The rear end of a 5.5 kW servo motor needs a shield that locates the shaft and carries brake and encoder. From the housing's rear face (the datum; a 150 mm square with notched corners, bored to 131.78 mm, 8 mm deep), the 25 × 52 × 15 bearing's seat on the shaft runs from 4 mm inside to 11 mm outside, and the shaft ends 29 mm outside. A brake of 118 mm diameter and 56 N m, with three M5 threads on a 70 mm circle, ends 4 mm inside the face; the encoder has a 38 mm spigot and two M3 screws on a 62 mm circle and needs 14 mm of shaft beyond its seat, its cover has four M4 screws on a 110 mm circle, and four M6 tie bolts run through the housing on a 156 mm circle, 30.8° anticlockwise from the square's centre lines as seen from the rear. Robots take 900 a year.

Everything here has to share one axis, so I put spigot, brake register, bearing seat and encoder bore in one piece. All four can be cut from the inner side in one clamping. It is milled from aluminium 6061-T6, and its outline follows the housing's notched square.

The plate is 15 mm thick, which gives the encoder its 14 mm of shaft. The spigot reaches 7 mm into the housing, and its last 3 mm form a rim round the brake. The bearing goes in from inside against a 4 mm shoulder. The brake then closes the seat, so no retaining ring is needed and the shaft is held at this end.

The brake's torque puts 56 / 0.035 / 3 = 530 N on each of its M5 screws. These and the M6 tie bolts come from outside with sunk heads, so the encoder and its cover sit flat.

The part in CadQuery (millimetres):

```python
"""Large motor shield. z = 0 is the motor's front mounting face, so the housing's rear face lies at z = 240; z points outward, to the encoder."""

import math
import cadquery as cq

LEAD = 0.5
PLAY = 0.05
PITCH = {3: 0.5, 4: 0.7}
TAP_DRILL = {3: 2.5, 4: 3.3}
CLEAR = {5: 5.5, 6: 6.6}
SINK = {5: 10, 6: 11}

plate, length = 20, 220
body, notch = 150, 52
tie, tie_screw = (67, 40), 6
stator, shrink = 132, 0.22
rear = (25, 52, 15)
brake = (118, 45)
SPIGOT = 4
SHIELD = 15
BRAKE_RIM = 3
ENCODER_PILOT = (38, 2)

back = plate + length
end = back + SHIELD
seat = stator - shrink         # the housing is shrunk on at 200 C, without a press; aluminium outgrows this fit only at 165 C, and the case stays under 110
spigot = seat - PLAY
ties = [(tie[0], tie[1]), (-tie[1], tie[0]), (-tie[0], -tie[1]), (tie[1], -tie[0])]


def turned(points):
    """A body of revolution about z through (radius, z)."""
    return cq.Workplane("XZ").polyline(points).close().revolve(360, (0, 0, 0), (0, 1, 0))


def tapped(size, depth):
    """A blind thread, down from z = 0, and the tap drill's hole under it."""
    core, bottom = TAP_DRILL[size] / 2, depth + 2 * PITCH[size]
    return turned([(0, 0), (size / 2, 0), (size / 2, -depth), (core, -depth), (core, -bottom), (0, -bottom - 0.6 * core)])


def motor_section(z, height):
    """The square with notched corners that housing and rear shield share."""
    plane = cq.Workplane("XY", origin=(0, 0, z))
    inside = notch + 3
    return (
        plane.rect(body, 2 * notch).extrude(height)
        .union(plane.rect(2 * notch, body).extrude(height))
        .edges("|Z and (<X or >X or <Y or >Y)").fillet(5)
        .edges(cq.selectors.BoxSelector((-inside, -inside, z), (inside, inside, z + height))).fillet(10)
    )


rim = back - SPIGOT - BRAKE_RIM
brake_face = back - SPIGOT
brake_r = brake[0] / 2 + PLAY
bearing_r = rear[1] / 2
bearing_end = brake_face + rear[2]
pilot_r = ENCODER_PILOT[0] / 2

collar = (
    cq.Workplane("XY", origin=(0, 0, rim))
    .circle(spigot / 2).extrude(back - rim)
    .faces("<Z").edges().chamfer(LEAD)
)

# Brake recess, bearing seat and encoder pilot, each with its lead-in
bores = turned([
    (0, rim), (brake_r + LEAD, rim), (brake_r, rim + LEAD), (brake_r, brake_face),
    (bearing_r + LEAD, brake_face), (bearing_r, brake_face + LEAD), (bearing_r, bearing_end),
    (pilot_r, bearing_end), (pilot_r, end - LEAD), (pilot_r + LEAD, end), (0, end),
])

outer_face = cq.Workplane("XY", origin=(0, 0, end))
encoder_thread = tapped(3, 8).val()
cap_thread = tapped(4, 9).val()
ENCODER_SCREWS = outer_face.polarArray(31, 0, 360, 2).eachpoint(lambda loc: encoder_thread.moved(loc), True)
cap_screws = outer_face.polarArray(55, 45, 360, 4).eachpoint(lambda loc: cap_thread.moved(loc), True)

result = (
    motor_section(back, SHIELD)
    .union(collar)
    .cut(bores)
    .copyWorkplane(outer_face)
    .pushPoints(ties)
    .cboreHole(CLEAR[tie_screw], SINK[tie_screw], tie_screw + 0.5)
    .copyWorkplane(outer_face)
    .polarArray(35, 90, 360, 3)
    .cboreHole(CLEAR[5], SINK[5], 5.5)
    .cut(ENCODER_SCREWS)
    .cut(cap_screws)
)
```
